- Joins the column of a wafer-cassette lift to the loader's upright frame.
- Datum: frame face; heights from the lower frame bolts; sideways from the bolts' middle, plus toward the platform.
- Frame: four M6 bolts, heights 0 and 68, sideways ±42.5.
- Column: its face is 62 out. Four M6 bolts come from its side and reach 10 in, heights −9.5 and 63.5, sideways −18 and +5. Two 4 mm dowels stand out 5, same heights, sideways −6.5.
- A hook stands on top at height 78, with three M4 screws 13 out, sideways −24, 0 and 24, reaching 10 in.
- A sheet cover, 31 to 32 out, leaves an opening of ±32 sideways, open at the foot and up to height 80.
- Load: an 18 kg lift with a 2.5 kg cassette, and 100 N down on its platform, 299 out and 386 sideways.
- Filtered air, 18 to 28 °C, wiped with isopropanol.
- 150 a year.

The frame's bolts stand 85 apart, but the cover lets only 64 through. So the bracket is a flange 102 wide with a beam 60 wide behind it, sand cast in A356 and milled where it mates.

The hand on the platform pulls the upper frame bolts with about 100 × 299 / 68 = 440 N, besides what the lift's own weight adds. Their M6 threads run through the full 12 of the flange, two diameters. The flange touches the frame on two lands 17 wide, in line with the bolts. The face between them is 1 lower, so a frame that is high in the middle can't make it rock.

A cored pocket, 40 wide and open toward the column, hollows the beam. It stops 30 from the lower end and 23.5 from the upper one, which leaves solid metal for the column's bolts and the hook's screws. One dowel enters a round hole and the other a slot, so both go in despite an error in their pitch.

CAD program (FreeCAD, mm):

```python
"""Mounting bracket.

x runs out from the frame, whose face is at x = -31, y sideways toward the platform,
and z up from the bracket's lower end; the lower frame bolts are at z = 30.5.
The constants keep the lift's own axes: _X is up, _Y out and _Z sideways.
"""

import math

import FreeCAD as App
import Part
from FreeCAD import Vector

PITCH = {2: 0.4, 2.5: 0.45, 3: 0.5, 4: 0.7, 5: 0.8, 6: 1}
CLEAR = {2: 2.4, 2.5: 2.9, 3: 3.4, 4: 4.5, 5: 5.5, 6: 6.6}
BLIND_THREAD, DEEP_THREAD = {2: 5, 3: 7, 4: 8, 5: 9.5, 6: 12}, {3: 10, 4: 12, 5: 13.5}  # tapped depths
DRILL_POINT = 0.3
DOWEL_D = 4
DOWEL_L = 12
DOWEL_OUT = 5
DOWEL_SLIP = DOWEL_D + 0.02
DOWEL_SLOT = (2, DOWEL_OUT + 1)  # travel and depth of the slot that takes the second pin of a pair
DRAFT, OUTER_DRAFT, CAST_R, STOCK = 1.5, 1, 3, 3  # sand castings: draft in pockets and outside, fillets, machining stock
COL_Z = 51  # middle plane of the column and of the frame's bolts
COL_Y = (31, 180)
MOUNT_X, MOUNT_Y, MOUNT_W = (8, 116.5), (-31, -19), 102
MOUNT_LAND, MOUNT_RELIEF = 17, 1
MOUNT_HOLE_X, MOUNT_HOLE_PITCH, MOUNT_THREAD = (38.5, 106.5), 85, 6  # 4 x M6 on 68 x 85 take the loader's bolts
BEAM_W, BEAM_R = 60, 6
BEAM_CORE_X, BEAM_CORE_W = (38, 93), 40
BEAM_BOLT_X = (29, 102)
BEAM_BOLT_Z = (33, 56)
BEAM_BOLTS = [(x, z) for x in BEAM_BOLT_X for z in BEAM_BOLT_Z]
BEAM_DOWELS = [(x, sum(BEAM_BOLT_Z) / 2) for x in BEAM_BOLT_X]
BEAM_SLIPS = [(COL_Y[0], z - COL_Z, x - MOUNT_X[0]) for x, z in BEAM_DOWELS]
HOOK_SCREWS = [(-18, v) for v in (-24, 0, 24)]
WAYS = {"+x": Vector(1, 0, 0), "-x": Vector(-1, 0, 0), "+z": Vector(0, 0, 1)}


def about(width, middle=0):
    return (middle - width / 2, middle + width / 2)


def grown(span, by):
    return (span[0] - by, span[1] + by)


def block(xs, ys, zs):
    return Part.makeBox(xs[1] - xs[0], ys[1] - ys[0], zs[1] - zs[0], Vector(xs[0], ys[0], zs[0]))


def patch(x, ys, zs, radius):
    """A rounded rectangle between limits, square to the x axis."""
    (y0, y1), (z0, z1) = ys, zs
    r, s = radius, radius * (1 - math.sqrt(0.5))
    curves = [
        Part.LineSegment(Vector(x, y0 + r, z0), Vector(x, y1 - r, z0)),
        Part.Arc(Vector(x, y1 - r, z0), Vector(x, y1 - s, z0 + s), Vector(x, y1, z0 + r)),
        Part.LineSegment(Vector(x, y1, z0 + r), Vector(x, y1, z1 - r)),
        Part.Arc(Vector(x, y1, z1 - r), Vector(x, y1 - s, z1 - s), Vector(x, y1 - r, z1)),
        Part.LineSegment(Vector(x, y1 - r, z1), Vector(x, y0 + r, z1)),
        Part.Arc(Vector(x, y0 + r, z1), Vector(x, y0 + s, z1 - s), Vector(x, y0, z1 - r)),
        Part.LineSegment(Vector(x, y0, z1 - r), Vector(x, y0, z0 + r)),
        Part.Arc(Vector(x, y0, z0 + r), Vector(x, y0 + s, z0 + s), Vector(x, y0 + r, z0)),
    ]
    return Part.Wire([c.toShape() for c in curves])


def drill(way, mouths, d, depth):
    """Holes into a face that looks the given way."""
    return [Part.makeCylinder(d / 2, depth, Vector(*p), WAYS[way] * -1) for p in mouths]


def pilot(way, mouths, d, depth):
    """Blind holes that end in the drill's point."""
    points = [Part.makeCone(d / 2, 0, DRILL_POINT * d, Vector(*p) - WAYS[way] * depth, WAYS[way] * -1) for p in mouths]
    return drill(way, mouths, d, depth) + points


def tap(way, mouths, m, depth=None):
    """Blind threads; the tap drill goes three pitches deeper."""
    depth = depth or BLIND_THREAD[m]
    return drill(way, mouths, m, depth) + pilot(way, mouths, m - PITCH[m], depth + 3 * PITCH[m])


def dowel_holes(way, mouths, d):
    """Blind holes, reamed one deeper than the pin goes."""
    pin_length = DOWEL_OUT if d > DOWEL_D else DOWEL_L - DOWEL_OUT
    return drill(way, mouths, d, pin_length + 1) + pilot(way, mouths, DOWEL_D - 0.2, pin_length + 2.5)


def slip_holes(way, mouths):
    """A hole and a slot that points at it, so that a pair of dowels enters whatever the error of its pitch."""
    x, y, z = mouths[1]
    r = DOWEL_SLIP / 2
    low, high = about(DOWEL_SLOT[0], z)
    curves = [
        Part.LineSegment(Vector(x, y + r, low), Vector(x, y + r, high)),
        Part.Arc(Vector(x, y + r, high), Vector(x, y, high + r), Vector(x, y - r, high)),
        Part.LineSegment(Vector(x, y - r, high), Vector(x, y - r, low)),
        Part.Arc(Vector(x, y - r, low), Vector(x, y, low - r), Vector(x, y + r, low)),
    ]
    slot = Part.Face(Part.Wire([c.toShape() for c in curves]))
    return dowel_holes(way, mouths[:1], DOWEL_SLIP) + [slot.extrude(WAYS[way] * -DOWEL_SLOT[1])]


def hollow(x, ys, zs, radius, depth):
    """A cast pocket with drafted walls and a filleted floor."""
    inset = depth * math.tan(math.radians(DRAFT))
    mouth = patch(x, ys, zs, radius)
    floor = patch(x - depth, grown(ys, -inset), grown(zs, -inset), radius - inset)
    sand = Part.makeLoft([mouth, floor], True, True)
    return sand.makeFillet(CAST_R, [e for e in sand.Edges if abs(e.CenterOfMass.x - (x - depth)) < 0.01])


def at_height(points, z):
    return [(x, y, z) for x, y in points]


def mounting_casting(length):
    """A flange and a hollow beam, parted at the flange's back."""
    front, back, end = MOUNT_Y[0], MOUNT_Y[1], COL_Y[0]
    flange, beam = MOUNT_W / 2, BEAM_W / 2
    tip = beam - (end - back) * math.tan(math.radians(OUTER_DRAFT))
    outline = [(front, -flange), (back, -flange), (back, -beam), (end, -tip),
               (end, tip), (back, beam), (back, flange), (front, flange)]
    points = [Vector(x, y, 0) for x, y in outline]
    casting = Part.Face(Part.makePolygon(points + points[:1])).extrude(Vector(0, 0, length))
    corners = [e for e in casting.Edges
               if abs(e.CenterOfMass.x - back) < 0.01 and abs(abs(e.CenterOfMass.y) - beam) < 0.01]
    casting = casting.makeFillet(BEAM_R, corners)
    core = hollow(end + STOCK, about(BEAM_CORE_W), [x - MOUNT_X[0] for x in BEAM_CORE_X], 2 * CAST_R, end + STOCK - back)
    return casting.cut(core)


length = MOUNT_X[1] - MOUNT_X[0]
bracket = mounting_casting(length)
bracket = bracket.cut(block((MOUNT_Y[0], MOUNT_Y[0] + MOUNT_RELIEF), about(MOUNT_W - 2 * MOUNT_LAND), (0, length)))

mount_holes = [(MOUNT_Y[0], v, x - MOUNT_X[0]) for x in MOUNT_HOLE_X for v in about(MOUNT_HOLE_PITCH)]
holes = drill("-x", mount_holes, MOUNT_THREAD, MOUNT_Y[1] - MOUNT_Y[0])
sink = (CLEAR[MOUNT_THREAD] - MOUNT_THREAD) / 2  # 90 degree countersinks
holes += [Part.makeCone(CLEAR[MOUNT_THREAD] / 2, MOUNT_THREAD / 2, sink, Vector(*p), Vector(1, 0, 0)) for p in mount_holes]
holes += tap("+x", [(COL_Y[0], z - COL_Z, x - MOUNT_X[0]) for x, z in BEAM_BOLTS], 6)
holes += slip_holes("+x", BEAM_SLIPS)
holes += tap("+z", at_height(HOOK_SCREWS, length), 4, DEEP_THREAD[4])

result = bracket.cut(holes).removeSplitter()
Part.show(result)
```
